A gearmotor has to be held behind a worm's bearing block inside a robot's arm tube, so that its 6 mm shaft runs true in the worm's bore. From the worm's axis, the tube's walls are 16 mm away on one side, 21 on the other, and 18.5 above and below; leads need 4 mm of the wider side. The block's flat rear face has M3 threads at (±13, ±11). The worm's end lies 2 mm inside that face, and the motor's shaft, 16 mm long, must enter it by 7 to 10 mm. The motor is 28 mm across, with a boss of 16 × 2 mm and M3 threads, 5 deep, on a 22 mm circle. Its torque stays under 0.3 N m. Ten a year.

Worm and motor each have their own bearings, so a rigid, exact mount would make them fight. I therefore let this plate float. Its four 3.4 mm holes give the M3 screws 0.2 mm each way, and they are tightened last, when the shaft has found its place in the worm.

That works only if the screws can be reached with the motor on. They lie 17 mm from the axis, so their 5.5 mm heads just clear the 14 mm radius of the gearbox.

The plate is milled from 6061-T6, 32.3 × 30 × 6 mm. It stays 0.2 mm off the near wall and leaves 4.5 mm for leads on the far side. A 16.1 mm recess centres the motor's boss. Two M3 × 10 screws hold the motor, sunk because this face lies on the block; through 6 mm of plate they enter the motor by 4 mm.

The part in build123d (millimetres):

```python
"""Motor mount. The worm's axis runs along x at y = 22.5, z = 0; the block's rear face is at x = -54, with the motor toward -x and the tube's near wall toward +y."""

from build123d import *

TUBE, TUBE_WALL = 40, 1.5
WORM_MODULE = 1.5
WHEEL_TEETH = 20
WORM_PITCH_D = 15
WORM_Y = (WHEEL_TEETH * WORM_MODULE + WORM_PITCH_D) / 2
BLOCK_X = (-54, -19)
BLOCK_IN = 6
BLOCK_OUT = TUBE - TUBE_WALL
MOUNT_X, MOUNT_OUT, MOUNT_Z, MOUNT_BORE, MOUNT_BORE_L, MOUNT_HOLE, MOTOR_PCD = (BLOCK_X[0] - 6, BLOCK_X[0]), BLOCK_OUT - 0.2, 15, 16.1, 2.5, 8, 22
MOUNT_SCREWS = [(WORM_Y + y, z) for y in (-13, 13) for z in (-11, 11)]  # tightened last, when the motor's shaft has centred itself in the worm
CHEEK_SINK = 6.8
DOWN = (Align.CENTER, Align.CENTER, Align.MAX)
CLEAR = {2: 2.4, 2.5: 2.9, 3: 3.4, 4: 4.5, 5: 5.5}
LEAD_IN = 0.4


def facing(point, way, across=None):
    """A place whose z points the given way."""
    return Location(Plane(point, x_dir=across, z_dir=way))


def drill(d, places, depth=60):
    with Locations(*places):
        Cylinder(d / 2, depth, align=DOWN, mode=Mode.SUBTRACT)


def seat(d, places, depth=60):
    """A bore with a lead-in chamfer."""
    drill(d, places, depth)
    with Locations(*places):
        Cone(d / 2, d / 2 + LEAD_IN, LEAD_IN, align=DOWN, mode=Mode.SUBTRACT)


def mount_screws(x):
    return [facing((x, y, z), (-1, 0, 0)) for y, z in MOUNT_SCREWS]


MOTOR_SCREWS_IN_MOUNT = [facing((MOUNT_X[1], WORM_Y + s * MOTOR_PCD / 2, 0), (1, 0, 0)) for s in (-1, 1)]

back, front = MOUNT_X
with BuildPart() as mount:
    with Locations(((back + front) / 2, (BLOCK_IN + MOUNT_OUT) / 2, 0)):
        Box(front - back, MOUNT_OUT - BLOCK_IN, 2 * MOUNT_Z)
    seat(MOUNT_BORE, [facing((back, WORM_Y, 0), (-1, 0, 0))], MOUNT_BORE_L)
    drill(MOUNT_HOLE, [facing((front, WORM_Y, 0), (1, 0, 0))])
    drill(CLEAR[3], mount_screws(back))
    with Locations(*MOTOR_SCREWS_IN_MOUNT):
        CounterSinkHole(CLEAR[3] / 2, CHEEK_SINK / 2, counter_sink_angle=90)

result = mount.part
```
